Two equal blocks, one on the other, pass the force of a press plate down to the top plate of an electrolyzer stack.

- Force: 414 kN, steady. It enters the top plate through two pads, 120 × 50 mm, centred at y ±259 mm from the middle.
- The top plate has two 16 mm dowels at x ±200, y 0, standing 20 mm out. The second block must be located on the first in the same way.
- The press plate above is flat and larger than the blocks.
- Bolts with 50 mm springs stand round the blocks in a square ring. The springs' inner edges are 296 mm from the middle, and the bolts' tops are 128 mm above the pads. The press plate must clear them by at least 20 mm.
- At most 100 kg each, set down by hoist.
- Dry, indoors; 100 a year.

With the bolt tops at 128 mm, the pair has to be at least 148 mm high. I make each block 95 mm thick, so the press plate clears the bolts by 62 mm.

At 570 mm square the block covers both pads and keeps 11 mm from the springs. In 5083 aluminium it weighs 82 kg; steel would be about 240. The pads press on it with 207 kN over 5,900 mm², or 35 MPa, which the aluminium bears.

The block is milled all over from plate. Underneath, the dowel holes are 16.5 mm wide and 23 deep, so it drops over the dowels without jamming. On top are two 16 mm holes, 20 deep, which hold the dowels for the next block by a press fit. That lets both blocks be the same part. Two M12 threads on the other centre line, at y ±200, take lifting eyes.

CAD program (build123d, mm):

```python
"""Pressure block."""

import math
from build123d import *

COARSE = {10: 1.5, 12: 1.75, 16: 2, 42: 4.5}
TAP_RUNOUT = 3  # pitches of core hole under a blind thread
TIP_ROOM = 3  # spare depth of a blind hole
DRILL_POINT = 118
EDGE = 1  # lead-ins and broken edges
PLATE_T = 75
SIDE_EYE_D, SIDE_EYE_DEPTH = 12, 22  # eye bolts that lift the block
BLOCK_W = 570
BLOCK_T = 95
DOWEL_D, DOWEL_L, DOWEL_SPAN, DOWEL_PLAY = 16, 40, 400, 0.5
DOWELS = [(side * DOWEL_SPAN / 2, 0) for side in (-1, 1)]
BLOCK_EYES = [(y, x) for x, y in DOWELS]


def on_top(places, z=PLATE_T):
    return [Plane((x, y, z)) for x, y in places]


def underneath(places, z=0):
    return [Plane((x, y, z), z_dir=(0, 0, -1)) for x, y in places]


def tap_drill(d):
    return round(d - COARSE[d], 1)


def point_depth(d, angle):
    return d / 2 / math.tan(math.radians(angle / 2))


def point(d, angle):
    """The cone that a pointed tool leaves, at the current places."""
    Cone(0, d / 2, point_depth(d, angle), align=(Align.CENTER, Align.CENTER, Align.MAX), mode=Mode.SUBTRACT)


def drill(places, d, depth, mouth=0):
    """Blind holes that end in the drill's point, in the part that is being built; mouth is their countersink."""
    with Locations(*places):
        if mouth:
            CounterSinkHole(d / 2, mouth / 2, depth, counter_sink_angle=90)
        else:
            Hole(d / 2, depth)
        with Locations((0, 0, -depth)):
            point(d, DRILL_POINT)


def sink(places, d, depth):
    """Seats with a lead-in and a flat floor, in the part that is being built."""
    with Locations(*places):
        CounterSinkHole(d / 2, d / 2 + EDGE, depth, counter_sink_angle=90)


def tap(places, d, depth):
    """Blind tapped holes with countersunk mouths, in the part that is being built."""
    sink(places, d, depth)
    drill(places, tap_drill(d), depth + TAP_RUNOUT * COARSE[d])


with BuildPart() as block:
    with BuildSketch():
        Rectangle(BLOCK_W, BLOCK_W)
    extrude(amount=BLOCK_T)
    chamfer(block.edges().filter_by(Plane.XY), EDGE)
    with BuildSketch():
        RectangleRounded(BLOCK_W, BLOCK_W, EDGE)
    extrude(amount=BLOCK_T, mode=Mode.INTERSECT)
    drill(underneath(DOWELS), DOWEL_D + DOWEL_PLAY, DOWEL_L / 2 + TIP_ROOM, mouth=DOWEL_D + 2 * EDGE)
    sink(on_top(DOWELS, BLOCK_T), DOWEL_D, DOWEL_L / 2)
    tap(on_top(BLOCK_EYES, BLOCK_T), SIDE_EYE_D, SIDE_EYE_DEPTH)

result = block.part
```
